In a tank of sealant at 190 °C, a vertical shaft turns two of these, one low and one high, to keep the melt moving. Each is fixed to the side of a steel hub 56 mm across and 70 mm long, and must reach out to both sides of the shaft. The low one also carries two paddles with flat backs 60 mm high, which start 180 mm from the shaft's axis. Sensor stays come within 520 mm of the axis. Half-melted blocks can jam one end while the motor stalls at 380 N m. For 150 machines, 300 are needed a year.

A jammed block puts the whole 380 N m into one side, bending the arm horizontally. I use a plain bar 60 mm high and 20 mm thick in the direction of motion. Its modulus is 60 x 20² / 6 = 4,000 mm³, so the stress is at most 95 MPa in S235. At 10 mm thick it would be 380 MPa, and the arm would stay bent.

The 60 mm height matches the paddles' backs. The bar is 900 mm long, so each paddle has 270 mm of it to be welded to, and the ends still pass 67 mm inside the sensor stays.

One straight bar laid against the hub's side needs no hole and no joint at the centre. It is cut from plate with 8 mm corner radii and left unpainted, since paint would end up in the hot sealant.

The part in CadQuery (millimetres):

```python
"""Agitator arm."""

import cadquery as cq

ARM = (900, 60, 20)
HUB_D = 56

corner = 8

result = (
    cq.Workplane("XZ", origin=(0, -HUB_D / 2, 0))
    .rect(*ARM[:2])
    .extrude(ARM[2])
    .edges("|Y")
    .fillet(corner)
)
```
